Please design the moving jaw of a sheet gripper. It hangs on the rod of a small air cylinder and carries a rubber pad, 20 mm across and 3 mm thick, that pinches a printed sheet against a fixed jaw below.

Heights count from the fixed jaw's upper face. With the gripper open, the rod's shoulder is 38 mm up and the pad must be 10 mm clear. The rod is 5 mm thick, and below its shoulder it has an M4 thread 8 mm long. The fixed jaw's upright stands 18 mm from the rod's axis.

The cylinder presses with 41 N and closes at 100 mm/s. Only its return spring lifts the jaw again, and the gripper rides at the end of a long arm, so keep the weight down. It works close to wet ink and solvents, up to 900 times an hour. We'll order 400 a year.

The heights leave 38 - 10 - 3 = 25 mm between the rod's shoulder and the pad, and the pad sets the diameter at 20 mm. A round plug of that size backs the whole pad, and it stays 8 mm clear of the fixed jaw's upright.

I turn it from 6061 bar, tap it and part it off. In aluminium it weighs about 21 g, where steel would weigh 60 g, and the return spring and the arm have to carry that.

The M4 thread in the top is 10 mm deep, 2 mm more than the rod's thread is long. The jaw therefore stops against the rod's shoulder, not on the end of the thread, and the pad's height comes out the same each time. A plain M4 thread could work loose at 900 strokes an hour, so I have the jaw screwed on with medium-strength thread lock. It gets a day to cure before the gripper runs, and then withstands the solvents too.

The lower face is faced flat, so that the pad can be glued on over its full area. Spread over 314 mm², 41 N is a mild 0.13 MPa. The top edge has a 2 mm chamfer.

CAD program (OpenSCAD, mm):

```openscad
// Upper jaw. The origin is the middle of its lower face, which takes the pad; z points up to the rod.
// With the gripper open, this face is 13 mm above the fixed jaw's upper face.

$fn = 96;

PITCH = 0.7;  // M4
TAP_ROOM = 3;  // pitches that a blind hole is drilled deeper than its thread
ROD_THREAD = 8;
UPPER_JAW_D = 20;
UPPER_JAW_H = 25;
JAW_CHAMFER = 2;
JAW_TAP = ROD_THREAD + 2;
eps = 0.01;

// Blind thread, down from the origin; the tap drill runs on below it, and ends in its point.
module tap(d, depth, point = 118) {
    core = d - PITCH;
    deep = depth + TAP_ROOM * PITCH;
    tip = deep + core / 2 / tan(point / 2);
    rotate_extrude()
        polygon([
            [0, eps], [0, -tip], [core / 2, -deep],
            [core / 2, -depth], [d / 2, -depth], [d / 2, eps]
        ]);
}

difference() {
    union() {
        cylinder(d = UPPER_JAW_D, h = UPPER_JAW_H - JAW_CHAMFER);
        translate([0, 0, UPPER_JAW_H - JAW_CHAMFER])
            cylinder(d1 = UPPER_JAW_D, d2 = UPPER_JAW_D - 2 * JAW_CHAMFER, h = JAW_CHAMFER);
    }
    translate([0, 0, UPPER_JAW_H])
        tap(4, JAW_TAP, 140);  // goes on the rod with medium-strength thread lock
}
```
